Job: carry a chain idler inside a closed hull, and let a fitter set the chain's tension from outside.

Take z = 0 at the wall's inner face, positive into the hull.

- The wall is 12 thick here. It has an upright slot 12 wide and 47 long; the idler must move 32 along it without turning the part.
- Outside, a 4 mm cover plate with an 11 mm hole lies over the slot and has to be clamped too.
- The idler's bearing has a 10 mm bore, is 8 wide, and must sit from z 30 to z 38. Its inner ring is 14.8 across.

The chain loads the idler with up to 1.3 kN along the slot. The hull is damp and the setting must not creep. 50 a year.

The idler hangs 34 mm inside the wall, so 1.3 kN tilts the part with 44 N m. I turn a stud from C45 with a 36 mm foot. Beside the slot it bears up to 17 mm from its centre, so a clamp force above 44 / 0.017 = 2.6 kN keeps it flat. Holding the load by friction on two faces at 0.15 asks more, 4.3 kN, which is 93 MPa in the 7.7 mm thread relief.

Two flats, 11.6 across, slide in the 12 mm slot and stop the stud turning while its M10 nut is tightened outside. They end 0.5 mm short of the wall's outer face, so the nut clamps the plate and not the stud.

Inside, a 26 mm body carries the load to z 28.5. A 13 mm shoulder touches only the bearing's inner ring. The 9.98 mm journal ends in a circlip groove, so the idler can be changed.

CAD program (build123d, mm):

```python
"""Rear tensioner."""

from functools import cache
from build123d import *

CIRCLIP = {10: (9.6, 1, 1.8), 12: (11.5, 1, 2.1), 25: (23.9, 1.2, 3)}  # DIN 471: groove, thickness, width
SLIP = 0.02  # comes off a shaft that slides into a hub
SIDES = (-1, 1)
CHAIN_PITCH = 12.7
AXLE_PITCH = 26 * CHAIN_PITCH
CHAIN_IN = 130
CHAIN_OUT = 150
IDLER_BORE = 10
IDLER_W = 8
IDLER_BEHIND = 70
TENSIONERS = {"front": (CHAIN_OUT, IDLER_BEHIND - AXLE_PITCH), "rear": (CHAIN_IN, IDLER_BEHIND)}
TENSIONER_SLOT = 12
DOUBLER_T = {"front": 0, "rear": 8}
STUD_FOOT, STUD_BODY, STUD_SHOULDER, STUD_TENON, STUD_RELIEF, STUD_L = (36, 5), 26, (13, 1.5), 3.5, (7.7, 3.5), 22
TUB_T = 4
TUB_X = 168
WALL_X = TUB_X - TUB_T


def block(xs, ys, zs, mode=Mode.ADD):
    with Locations(tuple(sum(span) / 2 for span in (xs, ys, zs))):
        Box(*(abs(b - a) for a, b in (xs, ys, zs)), mode=mode)


def outline(*corners, broken=False):
    """A polygon; a third number at a corner is its radius, or its chamfer if broken."""
    spots = [c[:2] for c in corners]
    if sum(a[0] * b[1] - a[1] * b[0] for a, b in zip(spots, spots[1:] + spots[:1])) < 0:
        spots.reverse()
    with BuildSketch() as shape:
        Polygon(*spots, align=None)
        for x, y, size in [c for c in corners if len(c) > 2]:
            (chamfer if broken else fillet)(shape.vertices().sort_by_distance((x, y, 0))[0], size)
    return shape.sketch


def half_section(*corners):
    """The section of a turned piece: (diameter, z) or (diameter, z, chamfer)."""
    return Plane.XZ * outline(*[(c[0] / 2, *c[1:]) for c in corners], broken=True)


def clip_end(nominal, play, start, way):
    """The corners of a journal's end, with its DIN 471 groove, from where the piece on it ends."""
    d, (groove, clip, _) = nominal - play, CIRCLIP[nominal]
    return [(size, start + way * z, *edge) for size, z, *edge in ((d, 0.4), (groove, 0.4), (groove, 0.5 + clip), (d, 0.5 + clip), (d, 4.5, 1), (0, 4.5))]


def tensioner_stud(name):
    """Its foot stands on the wall at z = 0, its flats slide in the wall's slot, and its nut is outside"""
    seat, tenon, (relief, wide) = WALL_X - TENSIONERS[name][0] - IDLER_W / 2, TENSIONER_SLOT + 2.6, STUD_RELIEF
    tip, neck, body = -STUD_L - DOUBLER_T[name], -STUD_TENON - DOUBLER_T[name], seat - STUD_SHOULDER[1]
    journal = clip_end(IDLER_BORE, SLIP, seat + IDLER_W, 1)
    with BuildPart() as stud:
        revolve(half_section((0, tip), (10, tip, 1), (10, neck - wide), (relief, neck - wide), (relief, neck), (tenon, neck), (tenon, 0), (STUD_FOOT[0], 0), STUD_FOOT,
                             (STUD_BODY, STUD_FOOT[1]), (STUD_BODY, body), (STUD_SHOULDER[0], body), (STUD_SHOULDER[0], seat), (journal[0][0], seat), *journal))
        for s in SIDES:
            block((-tenon, tenon), (s * (TENSIONER_SLOT / 2 - 0.2), s * tenon), (neck, 0), Mode.SUBTRACT)
    return stud.part


@cache
def make_rear_tensioner():
    return tensioner_stud("rear")


result = make_rear_tensioner()
```
